Design the piston of a double-acting air vise. It pulls a wedge down to clamp and pushes it up to release. Heights are from the vise's underside.

- Cylinder: 120 mm bore, from the cover at 10 to the ceiling at 51. Below 14.1 its mouth flares, to 123 mm at the cover. A 40 mm boss hangs from the ceiling down to 39.
- Stem guide: 25 mm bore through the boss, with an O-ring and, above it, a wiper whose lip is at 60. The stem goes up into both at assembly.
- Wedge: underside at 62 with the piston down on the cover, with a 16 mm pilot bore 4 deep and an M10 thread above it.
- Six springs, 32 mm outside, stand on a 76 mm circle under the ceiling. They need 37 mm of length with the piston down, where each pushes with 160 N; at the top of the stroke it is 265 N.
- Stroke 10.2 mm, stopped at both ends by the piston.
- Air up to 0.90 MPa on either side; total pull up to 11.3 kN, with a part gripped near the top of the stroke.
- 150 a year.

Disc and stem must be true to each other, so I turn rim and stem in one chucking from C45. The stem is then ground and hard-chromed for its seal and wiper.

The disc is 119.5 mm across and never touches the bore: an acetal wear ring guides it and a 3 mm O-ring seals it. A 50 mm foot lands on the cover and leaves a 1 mm gap for release air. A hub ending at 28.8 meets the boss after 10.2 mm.

Six 33 mm pockets, 12 deep, give the springs their length. The 3 mm floor under each sees 0.75 x 0.9 x (16.5/3)² = 20 MPa.

The stem is 24.95 mm, with a 20 degree lead-in that spares the O-ring and wiper. A 15.95 mm spigot centres the wedge. One M10 bolt from below pulls it tight; 11.3 kN over 58 mm² is 195 MPa. A bonded seal, 1.5 mm thick, goes under its head, or release air would escape along the bolt and through the wedge's thread. The head sits in a counterbore, 2.5 mm clear of the cover.

The part in build123d (millimetres):

```python
"""Vise piston."""

import math
from build123d import *

CLEAR = {2.5: 2.9, 3: 3.4, 4: 4.5, 5: 5.5, 6: 6.6, 8: 9, 10: 11}
COUNTERBORE = {3: 6, 4: 8, 5: 9.5, 6: 11, 8: 14, 10: 17}
RUN = 0.05  # running and locating fits
LEAD = 0.5  # lead-in chamfers and broken edges
SEAL_LEAD = 20  # degrees, where an O-ring is pushed on or in
COVER_T = 10
BORE_D = 120
BOSS_D = 40
BOSS_Z = 39
STEM_D = 25
VISE_STROKE = 2.5
WEDGE_SLOPE = 1 / 4
HOOK_PLAY = 0.05
JAW_TRAVEL = VISE_STROKE + HOOK_PLAY  # the wedge crosses its play first
PISTON_STROKE = JAW_TRAVEL / WEDGE_SLOPE
PISTON_D, PISTON_LOW, PISTON_TOP, PISTON_FOOT_D, STEM_LEAD = BORE_D - 0.5, 11, 26, 50, 1.5
PISTON_GROOVE_D = 115
PISTON_GROOVE_W = 4
PISTON_GROOVE_Z = 20
PISTON_BAND_D, PISTON_BAND_W, PISTON_BAND_Z = 117, 4, 14.5
SPIGOT_D, SPIGOT_H, SPIGOT_LEAD, DRAW_BOLT_SEAT = 16, 3.5, 1, 24
SPRING_COUNT, SPRING_CIRCLE, SPRING_POCKET, SPRING_FLOOR = 6, 76, 33, 14
WEDGE_LOW = 62
DOWN = (Align.CENTER, Align.CENTER, Align.MAX)
PZ = (0, 0, 1)
NZ = (0, 0, -1)


def facing(point, out):
    """A place whose z axis points along out."""
    return Plane(origin=point, z_dir=out).location


def level(points, z):
    return [(x, y, z) for x, y in points]


def circle_of(diameter, angles):
    return [(diameter / 2 * math.cos(math.radians(a)), diameter / 2 * math.sin(math.radians(a))) for a in angles]


def bored(points, out, d, depth, lead=0):
    """Flat-bottomed holes from a face that looks along out."""
    with Locations(*[facing(p, out) for p in points]):
        Cylinder(d / 2, depth, align=DOWN, mode=Mode.SUBTRACT)
        if lead:
            Cone(d / 2, d / 2 + lead, lead, align=DOWN, mode=Mode.SUBTRACT)


def counterbored(points, out, d, sunk, depth, room=None):
    bored(points, out, CLEAR[d], depth)
    bored(points, out, room or COUNTERBORE[d], sunk)


def half_section(points):
    """Half of a turned piece, from (diameter, z) corners."""
    with BuildSketch(Plane.XZ) as section:
        Polygon(*[(d / 2, z) for d, z in points], align=None)
    return section.sketch


def groove(d, floor, z, width):
    return [(d, z), (floor, z), (floor, z + width), (d, z + width)]


SPRING_SEATS = circle_of(SPRING_CIRCLE, [360 / SPRING_COUNT * k for k in range(SPRING_COUNT)])
STEM_END = STEM_D - RUN - 2 * STEM_LEAD * math.tan(math.radians(SEAL_LEAD))

stem, spigot, hub_top, end = STEM_D - RUN, SPIGOT_D - RUN, BOSS_Z - PISTON_STROKE, WEDGE_LOW + SPIGOT_H
with BuildPart() as piston:
    revolve(half_section([(0, COVER_T), (PISTON_FOOT_D, COVER_T), (PISTON_FOOT_D, PISTON_LOW), (PISTON_D - 2 * LEAD, PISTON_LOW), (PISTON_D, PISTON_LOW + LEAD),
                          *groove(PISTON_D, PISTON_BAND_D, PISTON_BAND_Z, PISTON_BAND_W), *groove(PISTON_D, PISTON_GROOVE_D, PISTON_GROOVE_Z, PISTON_GROOVE_W),
                          (PISTON_D, PISTON_TOP - LEAD), (PISTON_D - 2 * LEAD, PISTON_TOP), (BOSS_D, PISTON_TOP), (BOSS_D, hub_top), (stem, hub_top),
                          (stem, WEDGE_LOW - STEM_LEAD), (STEM_END, WEDGE_LOW), (spigot, WEDGE_LOW), (spigot, end - SPIGOT_LEAD), (spigot - 2 * SPIGOT_LEAD, end), (0, end)]), Axis.Z)
    counterbored([(0, 0, COVER_T)], NZ, 10, DRAW_BOLT_SEAT - COVER_T, end - COVER_T)
    bored(level(SPRING_SEATS, PISTON_TOP), PZ, SPRING_POCKET, PISTON_TOP - SPRING_FLOOR)

result = piston.part
```
